Under a robot's elbow hangs a 60 mm square motor that needs protection from knocks at the front and on both sides, while air still reaches it. Its axis is vertical, 36 mm behind a machined pad that faces forward. The pad has two M5 threads, 22.5 mm to the right and 5.5 mm to the left of the motor's axis. Measured down from those threads, the motor's mounting plate lies between 16 and 28 mm, with its front edge 3 mm behind the pad's face and its sides overhanging the motor, and the motor ends at 173 mm. The heads of the plate's screws stand below it, down to 33 mm, and two of them lie 36.5 mm to the right of the motor's axis. Plugs and cables on the left reach 75 mm from the axis. The arm works over bins of plastic pipes, indoors, with some splashes. 1,200 a year are needed, and fitters take the part off to reach the motor.

Three sides to cover and one pad to hang from suggest a channel with a tab at the top. It is one piece of 3.04 mm S235, laser cut, bent twice, tumbled and painted.

The channel is 126 mm wide outside and not centred on the motor. On the right it leaves 7.5 mm beside the motor; on the left it stands far enough out to take in the plugs and cables. The sides reach 64 mm behind the pad's face, almost to the motor's back at 66. The lower edge is 178 mm below the screws, 5 mm beyond the motor's end. Bottom and rear stay open for air.

The sides begin 36 mm below the screws, under the mounting plate and 3 mm clear of its screw heads. Only the tab passes in front of that plate, with 3 mm of room. It is narrower than the channel, so both bends run out freely at its shoulders. Two M5 screws from the front release the guard.

CAD program (build123d, mm):

```python
"""Motor guard, as it hangs: x to the robot's left, y up, z forward from the pad's face.

The pad's threads lie at y = 96, and the motor's axis at x = -1.5.
"""

import math
from typing import NamedTuple
from build123d import *

X, Y, Z = Vector(1, 0, 0), Vector(0, 1, 0), Vector(0, 0, 1)
FINE = {16: 1.5, 32: 1.5}  # fine pitches, M16x1.5 and M32x1.5
PITCH = {3: 0.5, 4: 0.7, 5: 0.8, 6: 1, 8: 1.25, 10: 1.5, 12: 1.75, **FINE}  # ISO 261
CLEARANCE = {3: 3.4, 4: 4.5, 5: 5.5, 6: 6.6, 8: 9, 10: 11, 12: 13.5}  # ISO 273
HEAD = {3: 5.5, 4: 7, 5: 8.5, 6: 10, 8: 13, 10: 16, 12: 18}  # ISO 4762
LEAD_IN = 0.5
FACING_R = 25  # corner left where a faced pad runs into metal
LARGEST_POINTED_DRILL = 25
GROOVE_W = 2.8
SMALL_GROOVE_W = 1.9
SMALL_GROOVE_DEPTH = 1.15
SEAL_WASHER_T = 1


def frame(origin, z, x=None):
    """A place whose z runs along a shaft or screw."""
    return Location(Plane(origin, x_dir=x or (Y if abs(Vector(z).X) > 0.9 else X), z_dir=z))


def point(place, *xyz):
    return (place * Pos(Vector(*xyz))).position


def way(place, direction=Z):
    return point(place, direction) - place.position


def grid(xs, ys, zs):
    return [Vector(x, y, z) for x in xs for y in ys for z in zs]


def oblong(u0, u1, v0, v1, radius=0):
    """An outline is a list of corners: u, v and the corner's radius."""
    return [(u0, v0, radius), (u1, v0, radius), (u1, v1, radius), (u0, v1, radius)]


class Cut(NamedTuple):
    """A machined feature: face, pocket, recess, seat (H7), lead-in, groove, track, spot, drill, ream, tap or keyway."""
    kind: str
    name: str
    out: Vector  # the way that its mouth looks
    at: list  # the middle of each mouth; two opposite corners of a face; the two ends of a keyway; origin and x of a track or recess
    d: float = 0
    depth: float = 0
    above: float = 0  # metal that stands over the mouth
    cored: float = 0  # the hole that is there before
    through: bool = False
    outline: list = []  # the wall of a recess; the middle line of a track, which is an O-ring groove that is not round

    def moved(self, place):
        return self._replace(out=way(place, self.out), at=[point(place, p) for p in self.at])


class Screws(NamedTuple):
    """A set of screws: it gives the holes of both pieces and the screws' places."""
    out: Vector  # toward the heads
    at: list  # on the tapped piece's face
    size: int
    length: int
    grip: float  # from that face to under the head
    standard: str = "ISO4762"
    sealed: bool = False  # the grip takes in a sealing washer
    washer: tuple = ()  # or a hardened one: bore, outside, thickness

    def moved(self, place):
        return self._replace(out=way(place, self.out), at=[point(place, p) for p in self.at])

    def within(self, place):
        return self.moved(place.inverse())

    def seats(self):
        return [Vector(p) + self.out * self.grip for p in self.at]

    def clear(self, sunk=0):
        _, seat, thickness = self.washer or (0, HEAD[self.size], self.sealed * SEAL_WASHER_T)
        metal = self._replace(grip=self.grip - thickness)
        holes = [Cut("drill", f"M{self.size} clearance", self.out, metal.seats(), CLEARANCE[self.size], metal.grip, through=True)]
        heads = [Cut("spot", f"M{self.size} heads", self.out, metal.seats(), seat + 1, above=sunk)]
        return heads + holes if sunk else holes

    def tapped(self, through=0):
        depth = through or math.ceil(self.length - self.grip + 1.5 * PITCH[self.size] + 0.2)
        return [Cut("tap", f"M{self.size}", self.out, self.at, self.size, depth, through=bool(through))]

    def o_ring_seats(self, out):
        return [Cut("spot", "O-ring seats", out, self.at, self.size + 2 * SMALL_GROOVE_W, SMALL_GROOVE_DEPTH)]

    def pierced(self):
        """As holes of a sheet that lies on z = 0."""
        return [(Vector(p).X, Vector(p).Y, CLEARANCE[self.size]) for p in self.at]


class Sheet(NamedTuple):
    """A sheet piece in the flat. A bend is (from, to, angle), and its flange lies to the left of that line."""
    thickness: float
    outline: list
    holes: list = []
    windows: list = []
    bends: list = []


GUARD_X, GUARD_T = 206, 3.04
GUARD_AT = frame((GUARD_X, 0, 0), X)
GUARD_SCREWS = Screws(X, grid([GUARD_X], (-24, 4), [96]), 5, 10, GUARD_T)


def corners(points):
    """For each corner of an outline: where its arc starts, its middle, its end, its centre and how far it turns."""
    for before, (u, v, radius), after in zip(points[-1:] + points[:-1], points, points[1:] + points[:1]):
        here = Vector(u, v)
        come, go = (here - Vector(before[:2])).normalized(), (Vector(after[:2]) - here).normalized()
        turn = math.atan2(come.cross(go).Z, come.dot(go))
        if not radius or abs(turn) < 1e-9:
            yield here, None, here, here, turn
            continue
        reach, inward = radius * math.tan(abs(turn) / 2), (go - come).normalized()
        centre = here + inward * (radius / math.cos(turn / 2))
        yield here - come * reach, centre - inward * radius, here + go * reach, centre, turn


def inset(points, by):
    """The outline moved inward all round."""
    turns = [corner[4] for corner in corners(points)]
    hand, out = math.copysign(1, sum(turns)), []
    for before, (u, v, radius), turn in zip(points[-1:] + points[:-1], points, turns):
        come = Vector(u - before[0], v - before[1]).normalized()
        shift = (Z.cross(come) - come * math.tan(turn / 2)) * (hand * by)
        out.append((u + shift.X, v + shift.Y, radius and max(radius - by * hand * math.copysign(1, turn), 0.2)))
    return out


def sketch(points, plane=Plane.XY):
    arcs, edges = list(corners(points)), []
    for (start, middle, end, *_), following in zip(arcs, arcs[1:] + arcs[:1]):
        if middle is not None:
            edges.append(Edge.make_three_point_arc(start, middle, end))
        if (following[0] - end).length > 1e-6:
            edges.append(Edge.make_line(end, following[0]))
    return plane * Face(Wire(edges))


def drilled(cut):
    """Diameter and full depth of the drill that opens a hole."""
    if cut.kind == "tap":
        pitch = PITCH[cut.d]
        return round(cut.d - pitch + 0.01, 1), cut.depth + (3.6 if cut.through else 3) * pitch
    if cut.kind == "ream":
        return cut.d - 0.2, cut.depth + 1.5
    return cut.d, cut.depth + 0.5 * cut.through


def hollows(cut):
    """The metal that a feature takes away."""
    r, first = cut.d / 2, Plane(frame(cut.at[0], cut.out))
    if cut.kind == "face":
        far = first.to_local_coords(Vector(cut.at[1]))
        return [Solid.extrude(sketch(oblong(0, far.X, 0, far.Y, FACING_R), first), cut.out * cut.above)]
    if cut.kind == "keyway":
        run = Vector(cut.at[1]) - Vector(cut.at[0])
        floor = Plane(cut.at[0], run, cut.out).offset(-cut.depth)
        return [Solid.extrude(sketch(oblong(0, run.length, -r, r, r), floor), cut.out * (cut.depth + 1))]
    if cut.kind == "track":
        floor = Plane(cut.at[0], Vector(cut.at[1]) - Vector(cut.at[0]), cut.out).offset(-cut.depth)
        outer, inner = (Solid.extrude(sketch(inset(cut.outline, by), floor), cut.out * (cut.depth + 1)) for by in (-r, r))
        return (outer - inner).solids()
    if cut.kind == "recess":
        mouth = sketch(cut.outline, Plane(cut.at[0], Vector(cut.at[1]) - Vector(cut.at[0]), cut.out).offset(-LEAD_IN))
        return (Solid.extrude(mouth, cut.out * (LEAD_IN - cut.depth)) + Solid.extrude_taper(mouth, cut.out * 2 * LEAD_IN, -45)).solids()
    if cut.kind == "groove":
        points = [(r - GROOVE_W, -cut.depth), (r, -cut.depth), (r, 0), (r - GROOVE_W, 0)]
    elif cut.kind in ("seat", "lead-in"):
        points = [(0, -cut.depth), (r, -cut.depth), (r, -LEAD_IN), (r + LEAD_IN, 0), (r + LEAD_IN, 0.1), (0, 0.1)]
    elif cut.kind in ("pocket", "spot"):
        points = [(0, -cut.depth), (r, -cut.depth), (r, cut.above), (0, cut.above)]
    else:
        d, depth = drilled(cut)
        full = cut.depth + cut.through * (2 * PITCH[cut.d] if cut.kind == "tap" else 0.5)
        points = [(0, -depth - 0.18 * d * (d <= LARGEST_POINTED_DRILL)), (d / 2, -depth), (d / 2, -full), (r, -full), (r, cut.above), (0, cut.above)]
    hole = Solid.revolve(sketch([(*p, 0) for p in dict.fromkeys(points)], Plane.XZ), 360, Axis.Z)
    return [frame(p, cut.out) * hole for p in cut.at]


def machine(cuts):
    """Takes the features out of the part that is being built."""
    large = ("face", "pocket", "seat")
    for group in ([cut for cut in cuts if cut.kind in large], [cut for cut in cuts if cut.kind not in large]):
        if group:
            add([hollow for cut in group for hollow in hollows(cut)], mode=Mode.SUBTRACT, clean=False)


BEND_K = 0.38  # every bend has an inside radius of one thickness


def bend_of(sheet, bend):
    """The bend line's place, the width of its zone, its axis, and the move that takes its flange from the flat."""
    start, end, angle = bend
    line = frame(Vector(start), Z, Vector(end) - Vector(start))
    zone = math.radians(abs(angle)) * sheet.thickness * (1 + BEND_K)
    pivot = line * Pos(0, -zone / 2, 2 * sheet.thickness if angle > 0 else -sheet.thickness)
    fold = pivot * Rot(angle, 0, 0) * Pos(0, -zone, 0) * pivot.inverse()
    return line, zone, Axis(pivot.position, way(pivot, X) * math.copysign(1, angle)), fold


def folded(sheet):
    """A sheet piece, cut and bent."""
    with BuildPart() as flat:
        with BuildSketch():
            add(sketch(sheet.outline))
            for x, y, d in sheet.holes:
                with Locations((x, y)):
                    Circle(d / 2, mode=Mode.SUBTRACT)
            for window in sheet.windows:
                add(sketch(window), mode=Mode.SUBTRACT)
        extrude(amount=sheet.thickness, dir=Z)
    with BuildPart() as piece:
        add(flat.part)
        flanges = []
        for bend in sheet.bends:
            line, zone, axis, fold = bend_of(sheet, bend)
            beyond = [line * Solid.make_box(2000, 500, 20, Plane((-1000, v, -5))) for v in (-zone / 2, zone / 2)]
            add(beyond[0], mode=Mode.SUBTRACT)
            root = sketch(oblong(0, math.dist(*bend[:2]), 0, sheet.thickness), Plane.XZ.offset(zone / 2))
            flanges.append(Solid.revolve(line * root, abs(bend[2]), axis))
            flanges += [fold * solid for solid in (flat.part & beyond[1]).solids()]
        if flanges:
            add(flanges)
    return piece.part


def bend_line(face, thickness):
    """Where a right-angled bend lies in the flat, for its flange's outer face to stand there."""
    return face - 2 * thickness + math.pi / 4 * thickness * (1 + BEND_K)


GUARD_BENDS, GUARD_Z = (-bend_line(42, GUARD_T), bend_line(84, GUARD_T)), (-82, 60)
MOTOR_GUARD = Sheet(GUARD_T, [(GUARD_BENDS[0] - 64, GUARD_Z[0], 12), (GUARD_BENDS[1] + 64, GUARD_Z[0], 12), (GUARD_BENDS[1] + 64, GUARD_Z[1], 5),
                              (70, GUARD_Z[1], 3), (62, 106, 6), (-32, 106, 6), (-32, GUARD_Z[1], 2), (GUARD_BENDS[0] - 64, GUARD_Z[1], 5)],
                    GUARD_SCREWS.within(GUARD_AT).pierced(),
                    bends=[((GUARD_BENDS[0], GUARD_Z[0]), (GUARD_BENDS[0], GUARD_Z[1]), -90),
                           ((GUARD_BENDS[1], GUARD_Z[1]), (GUARD_BENDS[1], GUARD_Z[0]), -90)])
sheet = MOTOR_GUARD
cuts = ()

with BuildPart() as piece:
    add(folded(sheet))
    machine(cuts)

result = piece.part
```
